Two fixed steel pins, 1.5 mm across, carry the gears of a small servo. Three of their ends are to be bushed in glass-filled nylon, which creeps when warm. Design one bush that suits all three places.

Take the face toward the gears as datum. The pin reaches 1.85 mm in from there at two places and 2.3 mm at the third. It doesn't turn, but it must be held square. The worst pin end brings 255 N sideways at stall. Each moulding has room for a bush up to 5.5 mm across and 2.3 mm deep, and the seat's mouth gets a 0.1 mm chamfer.

Gears turn against the datum face. The smallest gear end has a tooth root circle of 2.7 mm. At two places a wheel about 16 mm across is flush with the gear's end, and it must not rub on the nylon round the bush. The parts run in grease. We use 300,000 a year.

Straight in nylon, the pin would press at 255 / (1.5 × 1.85) = 92 MPa. A bush 4.5 mm across spreads the same load over 4.5 × 1.65 mm between the chamfers, which is 34 MPa. Brass C360 turns quickly from bar at this volume and runs well against a greased steel gear.

The bush is 2 mm long, with 1.85 mm of it in the moulding. The last 0.15 mm stands proud and tapers to a thrust face 2.8 mm across. This matches the smallest gear end and keeps the flush wheels off the nylon.

The bore is reamed to the pin's own 1.5 mm, a push fit that holds the pin square. It runs right through, because at one place the pin goes deeper than the bush. A 0.1 mm chamfer at the bore's mouth leads the pin in, and another at the back edge leads the bush into its seat. The outside is knurled to hold in the nylon.

CAD program (build123d, mm):

```python
"""Pin bush. Origin: the middle of its back face; the face toward the gears, the brief's datum, is at z = 2."""

from build123d import *

UP = (Align.CENTER, Align.CENTER, Align.MIN)
DOWN = (Align.CENTER, Align.CENTER, Align.MAX)
SMALL_LEAD_IN = 0.1  # on the finer bores and edges
PIN_D = 1.5
BUSH_D = 4.5
BUSH_L = 2
BUSH_NOSE_D, BUSH_PROUD = 2.8, 0.15  # the gears' thrust face


def rims(part, z, diameter, x=0.0):
    """The round edges of that diameter, at that height, about the axis at x."""
    return [e for e in part.edges().filter_by(GeomType.CIRCLE) if abs(2 * e.radius - diameter) < 0.02 and (e.arc_center - Vector(x, 0, z)).length < 0.01]


# Its outside is knurled, and drawn plain
with BuildPart() as bush:
    Cylinder(BUSH_D / 2, BUSH_L - BUSH_PROUD, align=UP)
    with Locations((0, 0, BUSH_L)):
        Cone(BUSH_D / 2, BUSH_NOSE_D / 2, BUSH_PROUD, align=DOWN)
    Cylinder(PIN_D / 2, BUSH_L, align=UP, mode=Mode.SUBTRACT)
    chamfer(rims(bush.part, 0, BUSH_D) + rims(bush.part, BUSH_L, PIN_D), SMALL_LEAD_IN)

result = bush.part
```
